The flight controller of a large drone measures motion, so it has to be kept from the rotors' shaking. It rides on a small platform on four soft mounts. Design the platform.

- Flight controller: 84 × 44 × 14 mm, 42 g, held by foam tape on its base.
- Mounts: silicone, 8 mm across, 0.3 N/mm each, with M3 threads on top, at the corners of a 100 × 42 mm rectangle. The screws have 5.7 mm heads and go in from above, with the controller off.
- The rotors hover at about 2,500 rpm, which is 42 Hz.
- The platform must be stiff beside its mounts.
- 60 a year.

The mounts do the isolating, and the platform only has to join them without bending. A flat laser-cut plate of 6061-T6, 1.21 mm thick, is enough for a 42 g unit.

It measures 112 × 54 mm, which leaves 6 mm of metal outside each screw's centre. The screws stand 8 mm beyond the controller's ends, so their heads clear it by about 5 mm.

Two windows of 28 × 28 mm take out 5 g and leave a 10 mm bar in the middle. The tape holds on that bar and on the border under the controller.

The plate weighs about 15 g, so the mounts carry 57 g. With 4 × 0.3 = 1.2 N/mm, the platform bounces at √(1,200 / 0.057) / 2π = 23 Hz. That is below 42 / √2 = 30 Hz, so vibration at hover speed is reduced and not amplified.

The model, in build123d:

```python
"""Controller tray."""

from build123d import *

SHEET = 1.21
M3_CLEAR = 3.4
TRAY = (112, 54)
TRAY_HOLES = (100, 42)
corners = lambda size, y=0: [(sx * size[0] / 2, y + sy * size[1] / 2) for sy in (-1, 1) for sx in (-1, 1)]


def holes(spots, d):
    """Circles at these spots, to be cut from a sketch."""
    return [Pos(*spot) * Circle(d / 2, mode=Mode.PRIVATE) for spot in spots]


with BuildPart() as tray:
    with BuildSketch():
        RectangleRounded(*TRAY, 6)
        with GridLocations(38, 0, 2, 1):
            RectangleRounded(28, 28, 6, mode=Mode.SUBTRACT)
        add(holes(corners(TRAY_HOLES), M3_CLEAR), mode=Mode.SUBTRACT)
    extrude(amount=SHEET)

result = tray.part
```
